- Holds one side of a 115 g relay and socket on a top-hat rail; snaps on by hand, and a screwdriver draws it back.
- Datum: rail's centreline at the socket's feet; the latch lies at -x, z up.
- Rail lip: z 2.8 to 3.8, edge at x -17.5, or anywhere from -17.0 to -17.7 with tolerance and play; the socket's channel ends at -17.7. The socket must not slide along it.
- Guides: side walls at y ±10.6; shelves from ±8.8 outwards, top z 1.3; ceiling z 2.8, with a groove ±1.65 wide and up to z 4.2 for the spring and the wedge, from the end wall to the rail.
- End wall, x -24.2 to -25.5: opening ±6.45 wide, 2.8 high, with a tongue ±1.45 wide hanging down to z 1.25.
- Spring: 3 mm across, axis z 2.55, from x -24.17, 5.7 long when fitted; about 3.6 N, and 9 N after 2 mm of travel.
- Must stay in the socket when there is no rail.
- 500,000 a year.

Sliding, and snapping in without a fastener, point to moulded acetal: it is slippery and forgives bending.

The nose reaches x -15.8 and has a ramp below, so pressing the socket on the rail drives the latch back. Behind the nose a 45-degree wedge meets the lip's lower corner. It pushes the rail up to its seat and sideways, and the friction stops the socket from sliding. As the wedge follows the edge, the nose always reaches 1.05 mm under the lip, whatever the rail's width.

Two arms, 1 mm thick and 5.5 mm long, pass through the end wall and catch outside with 0.7 mm barbs. Each bends 0.55 mm on the way in, a strain of 1.5 x 1 x 0.55 / 5.5² = 2.7%, once only. The slab's rear edge stops against the wall after 2 mm.

The spring lies in a groove open at the top, so the mould needs no slide. The tab ends in a 1.7 x 5.4 mm eye for the screwdriver.

The model, in FreeCAD:

```python
"""Rail latch."""

import FreeCAD as App
import Part
from FreeCAD import Vector

PLAY = 0.2  # between pieces that only locate each other
SIDES = (1, -1)
SOCKET_X = 25.5
WALL = 1.4
RAIL_X, RAIL_Z, RAIL_T = 17.7, 3.8, 1  # channel for the top-hat rail 35 x 7.5 (IEC 60715)
BAY_PITCH = 9.7
INNER_X = SOCKET_X - WALL
TRAY_Z = RAIL_Z - RAIL_T
LIP_W = 1.8
LIP_Z = TRAY_Z - 0.15
LATCH_TRAVEL, LATCH_Z, WING_Z, NOSE_X, NOSE_Z, WEDGE_X = 2, (PLAY, LIP_Z), 1.4, -15.8, 2.05, -16.7
TAB_X = -30
TAB_Y = 4.2
ARM_Y = (5.3, 6.3)
ARM_ROOT = -20
BARB = 0.7
LATCH_SPRING = {"wire": 0.4, "outer": 3, "active_coils": 5, "free_length": 7.1, "fitted_length": 5.7, "ends": "closed"}
LATCH_SEAT, LATCH_SPRING_Z, GROOVE_Y = -INNER_X - 0.07, 2.55, LATCH_SPRING["outer"] / 2 + 0.15  # the spring bears on the end wall


def block(x, y, z):
    """A rib, pad or pocket between two limits on each axis; a single number stands for the same size to both sides."""
    (x0, x1), (y0, y1), (z0, z1) = (sorted(s) if isinstance(s, tuple) else (-s, s) for s in (x, y, z))
    return Part.makeBox(x1 - x0, y1 - y0, z1 - z0, Vector(x0, y0, z0))


def on(side, *sizes):
    return tuple(side * size for size in sizes)


def prism(points, direction):
    return Part.Face(Part.makePolygon(points + points[:1])).extrude(direction)


front, rear, (low, top) = 0.1 - RAIL_X, LATCH_SEAT + LATCH_TRAVEL, LATCH_Z
wide, seat, catch, rise = BAY_PITCH - LIP_W / 2 - PLAY, LATCH_SEAT + LATCH_SPRING["fitted_length"], -SOCKET_X + 0.02, WEDGE_X + RAIL_X
arm = [(ARM_ROOT, ARM_Y[0]), (ARM_ROOT, ARM_Y[1]), (catch, ARM_Y[1]), (catch, ARM_Y[1] + BARB), (catch - 0.4, ARM_Y[1] + BARB), (catch - 2, ARM_Y[1] - PLAY), (catch - 2, ARM_Y[0])]

# nose with a lead-in on both faces
profile = [(front, low), (NOSE_X, NOSE_Z), (NOSE_X, top - 0.3), (NOSE_X - 0.4, top), (front, top)]
nose = prism([Vector(x, -wide, z) for x, z in profile], Vector(0, 2 * wide, 0))

# wedge that the spring drives against the rail's edge
wedge_y = GROOVE_Y - PLAY
profile = [(WEDGE_X, top), (-RAIL_X, top + rise), (seat, top + rise), (seat, top)]
wedge = prism([Vector(x, -wedge_y, z) for x, z in profile], Vector(0, 2 * wedge_y, 0))

# eye for a screwdriver
eye = block((TAB_X + WALL, -SOCKET_X - WALL), 2.7, LATCH_Z)
eye = eye.makeFillet(0.4, [e for e in eye.Edges if abs(e.tangentAt(e.FirstParameter).z) > 0.9])

latch = block((rear, front), wide, (low, WING_Z))
latch = latch.fuse(block((rear, front), wide + LIP_W, (WING_Z, top)))
latch = latch.fuse(nose)
latch = latch.fuse(wedge)
latch = latch.fuse(block((TAB_X, rear), TAB_Y, LATCH_Z))
latch = latch.cut(block((TAB_X, seat), GROOVE_Y, (LATCH_SPRING_Z - GROOVE_Y + 0.1, top)))
latch = latch.cut(eye)
for s in SIDES:  # barbed arms snap through the end wall, and stop the latch when there is no rail
    latch = latch.cut(block((rear, ARM_ROOT), on(s, TAB_Y, ARM_Y[1] + 1.1), LATCH_Z))
    latch = latch.fuse(prism([Vector(x, s * y, low) for x, y in arm], Vector(0, 0, top - low)))

result = latch.removeSplitter()
Part.show(result)
```
